The base of a bench robot is open at the back. Its panel must close it, cover the deck's rear edge and carry the connections; 300 a year. Datum: mid-width at bench level, on the frame's rear face.

The frame is 688 wide. Its side members are 36 wide and reach from height 22 to 140, with M4 threads at x ±340, heights 34 and 100. The floor's top is at 22, the deck's at 140. Two table covers, 127 wide at x ±160, stand on the deck and end 19 in front of datum.

Connections (x, height):
- mains inlet (270, 70): opening 27.5 x 32, screws ±20
- serial socket (-230, 70): opening 20 x 11.4, screws ±12.5
- 60 mm fan (40, 80): screws on a 50 square
- M4 earth screw (150, 70)

The deck slides out backward once the panel is off.

One bend does both jobs: a wall 120 high closes the back, and a flange at its top reaches forward 30 mm over the deck. The panel is laser-cut and bent from 1.5 mm DC01 steel, then powder-coated; at the earth point a toothed washer bites through the coat.

The flange lies 0.5 above the deck, so it covers the edge without bearing on it. It is cut away over the side members, which are as high as the deck. Two notches 130 wide clear the table covers by 1.5 at the sides and 4 behind.

Four M4 screws into the side members hold the panel. With them out it comes away backward, and the deck can follow.

The fan blows through seven upright slots, 4 wide and 32 to 54 long, which follow its round outline and keep fingers out.

The part in build123d (millimetres):

```python
"""Rear panel."""

from build123d import *

BACK = (0, 1, 0)
SIDES = (-1, 1)
CLEAR = {3: 3.4, 4: 4.5, 5: 5.5, 6: 6.6, 8: 9}
SHEET = 1.5
FOOT_H = 20
FLOOR_T = 2
BASE_Z = FOOT_H + FLOOR_T
DECK_Z = 140
BASE_X, BASE_L = 344, 575  # half the width over the side members, and their length
SIDE_W = 36
SIDE_T = 8
DSUB_SCREWS = (-12.5, 12.5)
DSUB_HOLE = 3.1
DSUB_CUT = (20, 11.4, 2.2)
REAR_SCREWS = [(s * (BASE_X - SIDE_T / 2), z) for s in SIDES for z in (34, 100)]
REAR_FLANGE, INLET_SCREWS = 32, (-20, 20)
INLET_AT, FAN_AT, SERIAL_AT = (270, 70), (40, 80), (-230, 70)  # x, z on the rear panel
REAR_EARTH = (150, 70)
TABLE_X = 160
Y_UNIT_L = 556
Y_COVER_W = 127


def on(way, points, x_dir=None):
    return [Plane(point, x_dir=x_dir, z_dir=way).location for point in points]


def level(points, z, about=(0, 0)):
    return [(about[0] + x, about[1] + y, z) for x, y in points]


def square(pitch, u=0, v=0):
    return [(u + a * pitch / 2, v + b * pitch / 2) for a in SIDES for b in SIDES]


def block(xs, ys, zs, mode=Mode.ADD):
    """A box between limits; a single number is a width about zero."""
    spans = [sorted(s) if isinstance(s, tuple) else (-s / 2, s / 2) for s in (xs, ys, zs)]
    with Locations(tuple(low for low, _ in spans)):
        Box(*(high - low for low, high in spans), align=Align.MIN, mode=mode)


def holes(way, points, d, depth):
    with Locations(*on(way, points)):
        Cylinder(d / 2, depth, align=(Align.CENTER, Align.CENTER, Align.MAX), mode=Mode.SUBTRACT)


def outline(plane, points):
    """A closed outline; a third number rounds that corner."""
    turn = sum(a[0] * b[1] - a[1] * b[0] for a, b in zip(points, [*points[1:], points[0]]))
    with BuildSketch(plane) as sketch:
        Polygon(*[p[:2] for p in (points if turn > 0 else points[::-1])], align=None)
        for x, y, radius in (p for p in points if len(p) == 3):
            fillet(sketch.vertices().sort_by_distance((x, y, 0))[0], radius)
    return sketch.sketch


def pads(plane, centres, width, height, radius):
    with BuildSketch(plane) as sketch:
        with Locations(*centres):
            RectangleRounded(width, height, radius)
    return sketch.sketch


def slots(plane, centres, length, width, angle=0):
    with BuildSketch(plane) as sketch:
        with Locations(*centres):
            SlotOverall(length, width, rotation=angle)
    return sketch.sketch


def folded(plane, line, thickness):
    """The section of a bent sheet: line is its outside, and every bend turns left."""
    points = [Vector(p) for p in line]
    normals = [(b - a).normalized().rotate(Axis.Z, 90) for a, b in zip(points, points[1:])]
    inner = [p + (a + b) * thickness / (1 + a.dot(b)) for p, a, b in zip(points, [normals[0], *normals], [*normals, normals[-1]])]
    faces = [[(p.X, p.Y, r) if 0 < k < len(line) - 1 else (p.X, p.Y) for k, p in enumerate(row)] for row, r in ((points, 2 * thickness), (inner, thickness))]
    return outline(plane, faces[0] + faces[1][::-1])


REAR_PANEL_FOLD = Plane.YZ, [(SHEET, BASE_Z), (SHEET, DECK_Z + SHEET + 0.5), (SHEET - REAR_FLANGE, DECK_Z + SHEET + 0.5)], SHEET

wall = lambda points, about=(0, 0): [(x, SHEET, z) for x, z, _ in level(points, 0, about)]
with BuildPart() as panel:
    extrude(folded(*REAR_PANEL_FOLD), BASE_X, both=True)
    for side in SIDES:  # the flange covers the deck's rear edge only
        block((side * (BASE_X - SIDE_W), side * BASE_X), (-REAR_FLANGE, SHEET), (DECK_Z - 4, DECK_Z + 4), Mode.SUBTRACT)
    notch = REAR_FLANGE + Y_UNIT_L + 4 - BASE_L  # round the table covers
    extrude(pads(Plane.XY.offset(DECK_Z), [(s * TABLE_X, -REAR_FLANGE) for s in SIDES], Y_COVER_W + 3, 2 * notch, 1.5), 2 * SHEET, mode=Mode.SUBTRACT)
    holes(BACK, wall(REAR_SCREWS + [REAR_EARTH]) + wall(square(50), FAN_AT), CLEAR[4], SHEET)
    for k, length in zip(range(-3, 4), (32, 46, 52, 54, 52, 46, 32)):  # fan grille
        extrude(slots(Plane.XZ, [(FAN_AT[0] + 7 * k, FAN_AT[1])], length, 4, 90), -SHEET, mode=Mode.SUBTRACT)
    extrude(pads(Plane.XZ, [INLET_AT], 27.5, 32, 2), -SHEET, mode=Mode.SUBTRACT)  # IEC 60320 C14
    extrude(pads(Plane.XZ, [SERIAL_AT], *DSUB_CUT), -SHEET, mode=Mode.SUBTRACT)
    holes(BACK, wall([(x, 0) for x in INLET_SCREWS], INLET_AT), CLEAR[3], SHEET)
    holes(BACK, wall([(x, 0) for x in DSUB_SCREWS], SERIAL_AT), DSUB_HOLE, SHEET)

result = panel.part
```
